A quadcopter's flight controller has to be kept from the shake of rotors turning at 12,000 rpm. This part carries it on four bought silicone dampers and does nothing else.

From the part's centre, the dampers stand at ±18 mm lengthways and ±15.5 mm across. Each buttons into a 5 mm hole in a 1.2 mm thick edge, and bears on a shoulder 6.6 mm across. The controller weighs 50 g and has M3 holes on a 20 x 20 mm square.

Posts of 4.5 mm stand 22.3 mm to each side, 29.5 mm ahead of the centre and 45.5 mm behind it. The part must be free to move between them. One per craft, 1,000 a year.

The dampers fix the thickness, so this is a 1.2 mm plate, routed from phenolic laminate. The load is only 0.5 N, so the shape is about holding the dampers and leaving out the rest.

Each damper hole sits in a round lobe of 4.7 mm radius. That leaves 2.2 mm of sheet round the 5 mm hole and covers the damper's 6.6 mm shoulder. Between the lobes the edges draw in slightly, with 3 mm blends. Over the lobes the deck measures 45.4 x 40.4 mm, so it stays more than 4 mm behind the front posts and can move freely.

The controller's four holes are 3.2 mm, for M3 with clearance. A 12 x 12 mm window between them saves mass and opens the underside of the controller.

The part in OpenSCAD (millimetres):

```openscad
// Controller deck.

$fn = 96;

THIN = 1.2;
CLEAR_M3 = 3.2;
DAMPER_PITCH = [36, 31];
DAMPER_NECK = 5;
DECK_LOBE_R = 4.7;
DECK_SIDE = 17.7;
CONTROLLER = 20;  // 20 x 20 flight controller pattern for M3
DECK_WINDOW = 12;
WINDOW_R = 3;
eps = 0.01;

function polar(r, angle, centre = [0, 0]) =
    [centre[0] + r * cos(angle), centre[1] + r * sin(angle)];

function bearing(point, centre = [0, 0]) =
    atan2(point[1] - centre[1], point[0] - centre[0]);

function reversed(list) = [for (i = [len(list) - 1 : -1 : 0]) list[i]];

// An angle brought into 0 to 360.
function turn(angle) = (angle % 360 + 360) % 360;

// A closed outline from its half on the +y side.
function symmetric(half) =
    concat(half, [for (w = reversed(half)) [w[0], -w[1], w[2]]]);

// The direction of the belt's straight run from wheel a to wheel b.
function way(a, b) =
    bearing(b, a) - asin((b[2] - a[2]) / norm([b[0] - a[0], b[1] - a[1]]));

// The outline of a belt laid anticlockwise round circles [x, y, r]; a negative r is a hollow.
function belt(wheels) = let (n = len(wheels)) [
    for (i = [0 : n - 1])
        let (
            wheel = wheels[i],
            before = way(wheels[(i + n - 1) % n], wheel),
            after = way(wheel, wheels[(i + 1) % n]),
            sweep = wheel[2] > 0 ? turn(after - before) : -turn(before - after),
            steps = ceil($fn * abs(sweep) / 360)
        )
        for (k = [0 : steps])
            polar(wheel[2], before + sweep * k / steps - 90, wheel)
];

module grid(pitch) {
    for (i = [-1, 1], j = [-1, 1])
        translate([i * pitch[0] / 2, j * pitch[1] / 2])
            children();
}

x = DAMPER_PITCH[0] / 2;
y = DAMPER_PITCH[1] / 2;
side = DECK_SIDE;
end = x + DECK_SIDE - y;
blend = 3;
run = DECK_LOBE_R + blend / 2 + 0.5;
quarter = [
    [end + blend, y - run, -blend],
    [x, y, DECK_LOBE_R],
    [x - run, side + blend, -blend]
];

module deck() {
    difference() {
        linear_extrude(height = THIN)
            polygon(belt(symmetric(concat(
                quarter,
                [for (w = reversed(quarter)) [-w[0], w[1], w[2]]]
            ))));

        translate([0, 0, -eps])
            linear_extrude(height = THIN + 2 * eps) {
                grid(DAMPER_PITCH)
                    circle(d = DAMPER_NECK);
                grid([CONTROLLER, CONTROLLER])
                    circle(d = CLEAR_M3);
                offset(r = WINDOW_R)
                    square(DECK_WINDOW - 2 * WINDOW_R, center = true);
            }
    }
}

deck();
```
